A round robot vacuum (2.15 kg, 0.3 m/s, 100,000 a year) needs a front bumper that passes knocks to two switches, moving 4 mm rearward and 2 mm sideways; sizes run from the floor point under the robot's centre, y forward, z up. It glides on a lip whose crest falls from z 75.3 at the sides to 74 at the nose, outside a top panel of 138 mm radius, and from below, at z 16, a half ring is screwed to it through six holes at 156.6 mm radius, 20, 55 and 80.5° to each side of straight ahead. Two springs, 5.1 mm inside, push forward on it at x ±31, y 153.5, z 40; the switches need a smooth inner face of 157.8 mm radius at z 31, and three infrared films, 18 × 12 × 0.5 mm, sit at z 30, at 0 and ±71.5°.

The knock is small, ½ × 2.15 × 0.3² = 0.1 J, but the piece is a long, visible half ring, so I mould it in ABS with a 2 mm wall and 160 mm outside radius. That puts the inner face where the switches expect it.

A flange turns inward at the top to 143.5 mm radius. With 4 mm of travel and 2 mm of side float together it still clears the panel by 1 mm. Its underside follows the lip 0.2 mm above it, and the same fall toward the nose lets one inner slide draw rearward.

That slide also forms two pegs, 5.3 mm thick and 4.5 mm long, which grip the springs' 5.1 mm coils during assembly. Six 4.8 mm bosses, 7 mm tall, take the ring's screws.

Each film lies in an 18.6 × 12.6 mm recess round a 14 × 8 mm opening, which leaves a rim for adhesive. The openings run straight along the nearest main axis, so three short slides can form them.

CAD program (build123d, mm):

```python
"""Bumper."""

from functools import cache
from math import cos, radians, sin, tan
from build123d import *

BUMPER_R = 160
RIM_R = 143.5
WALL = 2
DRAFT = 1
BELLY = 10
LEDGE = 16.3
RIM = 77
TOP = 78
BUMPER_END = 1
PILOT = 1.8
BOSS = 4.6
BUMPER_FOOT, BUMPER_BOSS_TOP = LEDGE - 0.3, LEDGE + 6.7
RETAINER_ANGLES, RETAINER_SCREW_R = (20, 55, 80.5), 156.6  # degrees from straight ahead
SPRING_X = 31
SPRING_Z = 40
SPRING_FOOT = 153.5
PEG_D = 5.3
PEG_LENGTH = 4.5
WINDOW = (18, 12)
WINDOW_R = BUMPER_R - 0.9
WINDOW_Z = 30
SENSOR_ANGLES = (0, 71.5, -71.5)
CUT_R = 2
FAR = BUMPER_R + 10  # beyond the robot
ADD, CUT, KEEP = Mode.ADD, Mode.SUBTRACT, Mode.INTERSECT


def polar(r, angle, about=(0, 0)):
    return about[0] + r * cos(radians(angle)), about[1] + r * sin(radians(angle))


def ahead(r, angle):
    """The point at r from the centre, so many degrees to the right of straight ahead."""
    return polar(r, 90 - angle)


def pair(*points):
    return [(side * x, y) for x, y in points for side in (1, -1)]


def slope(angle):
    return tan(radians(angle))


def facing(angle, r=0, z=0):
    """A frame at r from the centre, whose y points outward."""
    return Rot(0, 0, -angle) * Pos(0, r, z)


def outline(points, radius=0):
    """A polygon; a third number at a point rounds that corner."""
    clockwise = sum(a[0] * b[1] - b[0] * a[1] for a, b in zip(points, [*points[1:], points[0]])) < 0
    with BuildSketch() as sketch:
        Polygon(*[p[:2] for p in (points[::-1] if clockwise else points)], align=None)
        for x, y, *own in points:
            if r := own[0] if own else radius:
                fillet(sketch.vertices().sort_by_distance((x, y, 0))[0], r)
    return sketch.sketch


def rect(x0, x1, y0, y1, radius=0):
    return outline([(x0, y0), (x1, y0), (x1, y1), (x0, y1)], radius)


def centred(size, at=(0, 0), radius=0, grow=0):
    x, y = size[0] / 2 + grow, size[1] / 2 + grow
    return rect(at[0] - x, at[0] + x, at[1] - y, at[1] + y, radius)


def revolved(section):
    return Solid.revolve(Plane.XZ * outline(section).face(), 360, Axis.Z)


def turn(section, points=((0, 0),), mode=ADD, at=Location()):
    """Revolves a section of (r, z) about an upright axis at each point."""
    solid = revolved(section)
    add([at * Pos(x, y) * solid for x, y in points], mode=mode)


def post(d, z0, z1, points=((0, 0),), draft=DRAFT, mode=ADD, at=Location()):
    turn([(0, z0), (d / 2, z0), (d / 2 - abs(z1 - z0) * slope(draft), z1), (0, z1)], points, mode, at)


def bore(d, z0, z1, points=((0, 0),), lead=0.3, at=Location(), draft=0):
    """A hole from its mouth at z0 to z1, with a lead-in chamfer."""
    mouth = [(d / 2 + lead, z0), (d / 2, z0 + (lead if z1 > z0 else -lead))] if lead else [(d / 2, z0)]
    turn([(0, z0), *mouth, (d / 2 - abs(z1 - z0) * slope(draft), z1), (0, z1)], points, CUT, at)


def cored(d, z0, z1, points=((0, 0),), lead=0.3, at=Location()):
    """A hole with draft for its core pin."""
    bore(d, z0, z1, points, lead, at, 0.55)


def crosswise(sketch, x0, x1):
    """A sketch of (y, z), extruded along x."""
    return Solid.extrude(Plane.YZ.offset(x0) * sketch.face(), (x1 - x0, 0, 0))


UPRIGHT = Location(Plane.XZ)  # a sketch of (x, z); heights then run along -y


def bumper_bosses():
    return pair(*[ahead(RETAINER_SCREW_R, angle) for angle in RETAINER_ANGLES])


def bumper_skin(z):
    return BUMPER_R - (z - BUMPER_FOOT) * slope(0.7)


def under_flange(rear, gap=0):
    """The room below the bumper's flange, whose underside falls toward the nose for the draft of its slide."""
    height = lambda y: RIM - 1.5 - gap - y * slope(0.5)
    return crosswise(outline([(rear, 0), (FAR, 0), (FAR, height(FAR)), (rear, height(rear))]), -FAR, FAR)


def bumper_room(grow=0):
    """What the bumper's inner wall encloses."""
    return revolved([(0, BELLY), (bumper_skin(BELLY) - WALL + grow, BELLY), (bumper_skin(TOP) - WALL + grow, TOP), (0, TOP)])


def window_cut(angle, grow, r, length):
    """A window's outline at r, carried outward along the nearest main axis."""
    face = facing(angle, r) * UPRIGHT * centred(WINDOW, (0, WINDOW_Z), max(CUT_R + grow, 1), grow).face()
    return Solid.extrude(face, ahead(length, 90 * round(angle / 90)))


@cache
def make_bumper():
    r = bumper_skin(RIM)
    with BuildPart() as part:
        turn([(RIM_R, BUMPER_FOOT), (BUMPER_R, BUMPER_FOOT), (r, RIM, 1.2), (RIM_R, RIM, 0.8)])
        room = bumper_room() & under_flange(-FAR / 2)
        add(room.fillet(0.6, room.faces().sort_by(Axis.Z)[-1].edges().filter_by(GeomType.LINE, reverse=True)), mode=CUT)
        add(crosswise(outline([
            (BUMPER_END, BUMPER_FOOT), (FAR, BUMPER_FOOT), (FAR, RIM + 0.01), (BUMPER_END + 0.6, RIM + 0.01, 1.2),
        ]), -FAR, FAR), mode=KEEP)
        post(BOSS + 0.2, BUMPER_FOOT, BUMPER_BOSS_TOP, bumper_bosses(), 0)
        cored(PILOT, BUMPER_FOOT, BUMPER_BOSS_TOP, bumper_bosses())
        # Pegs that grip the springs' end coils, and windows of the receivers
        pegs, seat, tip = pair((SPRING_X, SPRING_Z)), -SPRING_FOOT, PEG_LENGTH - SPRING_FOOT
        peg = revolved([(0, seat - 3), (3.85, seat - 3), (3.75, seat), (PEG_D / 2, seat), (2.4, tip - 0.3), (2.1, tip), (0, tip)])
        add([UPRIGHT * Pos(*p) * peg & bumper_room(0.5) for p in pegs])
        cored(2.4, tip, seat - 0.8, pegs, 0, UPRIGHT)
        for angle in SENSOR_ANGLES:
            add([window_cut(angle, 0.3, WINDOW_R, 3), window_cut(angle, -2, WINDOW_R, -3)], mode=CUT)
    return part.part


result = make_bumper()
```
